- Backbone of the unit that brings rivets under a gun's nose: it joins slide, air cylinder and valves to the gun's clamp.
- Datum: centre of the robot's flange, z up, x forward. All on y = −7 unless given.
- Clamp: face at x = 92, M4 threads at z = −105 and −121; 3 mm dowels stand 4 proud at (y −4, z −101) and (y −10, z −125).
- Slide: back face at x = 107, M3 threads at z = −145 and −180.
- Cylinder bracket: under z = −200, two M3 screws at x = 96 and 103, reaching up 6.
- Valves: on the left at y = −1, M3 threads at x = 99.5, z = −74 and −86.
- Hose clip: right side, two M3 at x = 99.5, z = −109.5 and −116.5.
- Cylinder: axis at x = 99, y = 9; its nut reaches y = 1.5.
- Load 47 N along the cylinder. Jaws work at z = −256 and need a true position.
- 400 a year.

Everything here hangs on one straight line between two faces 15 mm apart, so the part is a plain bar, 15 × 12 × 132 mm. It is milled from 6061 and drilled from three sides and one end. At 12 mm wide it stays 2.5 clear of the cylinder's nut.

Position matters more than strength: 47 N, 16 mm beside the bar's middle, makes only 0.75 N m. Two reamed 3 mm holes, 5 deep, take the clamp's dowels. They are 24.7 mm apart, so 0.01 mm of play there becomes 0.06 mm at the jaws, 143 mm below. The jaws therefore still need setting once they are mounted.

Each screw that passes through is counterbored on the side away from its neighbour: the M4 from the front, the slide's M3 from behind, the valves' M3 from the right. The slide and the clamp thus meet flat faces. The lower end has two M3 threads, 7 deep, and the hose clip gets two that go right through.

The model, in FreeCAD:

```python
"""Feed bar."""

import math
import FreeCAD as App
import Part
from FreeCAD import Vector

PITCH = {3: 0.5, 4: 0.7, 5: 0.8, 6: 1, 8: 1.25, 10: 1.5}
CLEARANCE = {3: 3.4, 4: 4.5, 5: 5.5, 6: 6.6, 8: 9, 10: 12}
COUNTERBORE = {3: 6.5, 4: 8, 5: 10, 10: 22}
CLAMP_END = 92
CLAMP_TOP = -98
CLAMP_H = 30
BAR_W, BAR_Y, BAR_T, BAR_TOP, BAR_END = 15, -7, 12, -68, -200
LINK_T = 6
WAYS = {"+X": Vector(1, 0, 0), "-X": Vector(-1, 0, 0), "+Y": Vector(0, 1, 0), "+Z": Vector(0, 0, 1)}


def through(d, start, way, depth):
    """A hole that runs out of the far side."""
    return Part.makeCylinder(d / 2, depth + 0.15, start, WAYS[way])


def clear(d, seat, way, grip, above):
    """Room for a screw: the head bears on the seat, under a counterbore."""
    head = Part.makeCylinder(COUNTERBORE[d] / 2, above + 0.01, seat, WAYS[way] * -1)
    return [through(CLEARANCE[d], seat, way, grip), head]


def blind(d, drill, start, way, depth, drill_depth):
    """A tapped or reamed hole, with the drilled hole and its point beyond."""
    core = drill / 2
    tip = start + WAYS[way] * drill_depth
    return [
        Part.makeCylinder(d / 2, depth, start, WAYS[way]),
        Part.makeCylinder(core, drill_depth, start, WAYS[way]),
        Part.makeCone(core, 0, core * math.tan(math.radians(20)), tip, WAYS[way]),
    ]


BAR_X = CLAMP_END + BAR_W / 2
CLAMP_Z = CLAMP_TOP - CLAMP_H / 2
BAR_DOWEL, BAR_DOWELS = (3, 8), ((3, 12), (-3, -12))
BAR_FRONT = BAR_Y - BAR_T / 2

cuts = []

# for M4 screws
for z in (-8, 8):
    cuts += clear(4, Vector(CLAMP_END + 10, BAR_Y, CLAMP_Z + z), "-X", 10, BAR_W - 10)

# for M3 screws
for z in (-145, -180):
    cuts += clear(3, Vector(CLAMP_END + 4, BAR_Y, z), "+X", BAR_W - 4, 4)

lug_depth = 12 - LINK_T + 2 * PITCH[3]
for x in (-3.5, 3.5):
    cuts += blind(3, 3 - PITCH[3], Vector(BAR_X + x, BAR_Y, BAR_END), "+Z", lug_depth, lug_depth + 2.5 * PITCH[3])

for z in (-6, -18):
    cuts += clear(3, Vector(BAR_X, BAR_FRONT + 3.5, BAR_TOP + z), "+Y", BAR_T - 3.5, 3.5)

# for the dowels
dowel_depth = BAR_DOWEL[1] / 2 + 1
for y, z in BAR_DOWELS:
    cuts += blind(BAR_DOWEL[0], BAR_DOWEL[0] - 0.2, Vector(CLAMP_END, BAR_Y + y, CLAMP_Z + z), "+X", dowel_depth, dowel_depth + 1)

# for a hose clip
for z in (-3.5, 3.5):
    cuts.append(through(3, Vector(BAR_X, BAR_FRONT, CLAMP_Z + z), "+Y", BAR_T))

piece = Part.makeBox(BAR_W, BAR_T, BAR_TOP - BAR_END, Vector(CLAMP_END, BAR_FRONT, BAR_END))
for room in cuts:
    piece = piece.cut(room)

result = piece.removeSplitter()
Part.show(result)
```
